At each end of a servo's gear pin, a bearing is needed that carries the pin and keeps the gear's face off the aluminium case. The pin is Ø2.48 with a 0.25 mm root radius at its shoulder, the case has a Ø4.00 seat 2.1 deep, and the gear's face runs 0.45 mm above the mouth of that seat, which is the datum. The pin ends 1.7 mm inside the seat, with a chamfer of 0.15 mm at the end that takes the most load and 0.3 mm at the other. Expect 359 N across the pin at a brief stall, a third of that in steady work, up to 169 rpm at the pin and 2,660 rpm at the gear's face, grease from the gears, and a need for 30,000 a year.

359 N on a 2.5 mm bore is far beyond a ball bearing small enough for this seat, and the motion is slow, so a plain bush does it. Phosphor bronze stands the pressure: over 1.65 mm of contact it is 359 / (2.48 × 1.65) = 88 MPa at stall, and about 30 MPa in steady work.

The bush is turned from bar and its bore reamed to 2.5. The shank is Ø4.02, a press of 0.02 mm, which closes the bore by about 0.01 and leaves the pin 0.01 of play. It is 1.7 long, so it stops short of the seat's floor, and a 0.2 chamfer leads it in.

A Ø5 flange, 0.4 thick, takes the end thrust and leaves the gear 0.05 mm of float. The bore is countersunk by 0.3 at the flange, so the pin's root radius doesn't ride on its edge.

CAD program (FreeCAD, mm):

```python
"""Centre bush."""

import FreeCAD as App
import Part
from FreeCAD import Vector

LEAD_IN = 0.3  # countersink of the bore at the flange
CENTRE_BORE = 2.5  # as reamed, for the 2.48 pin; it closes by about 0.01 when the bush is pressed in
BUSH_SEAT_D = 4
BUSH_L = 1.7
BUSH_TIGHT = 0.02
BUSH_FLANGE_D, BUSH_FLANGE_T, BUSH_CHAMFER = 5, 0.4, 0.2


def turned(profile):
    """The section (r, z) of a turned piece, ready to revolve about z."""
    points = [Vector(r, 0, z) for r, z in profile]
    return Part.Face(Part.makePolygon(points + points[:1]))


bore_d = CENTRE_BORE

bore, shank, flange = bore_d / 2, (BUSH_SEAT_D + BUSH_TIGHT) / 2, BUSH_FLANGE_D / 2
section = turned([(bore, -BUSH_L), (shank - BUSH_CHAMFER, -BUSH_L), (shank, BUSH_CHAMFER - BUSH_L), (shank, 0), (flange, 0), (flange, BUSH_FLANGE_T),
                  (bore + LEAD_IN, BUSH_FLANGE_T), (bore, BUSH_FLANGE_T - LEAD_IN)])

result = section.revolve(Vector(0, 0, 0), Vector(0, 0, 1), 360)
Part.show(result)
```
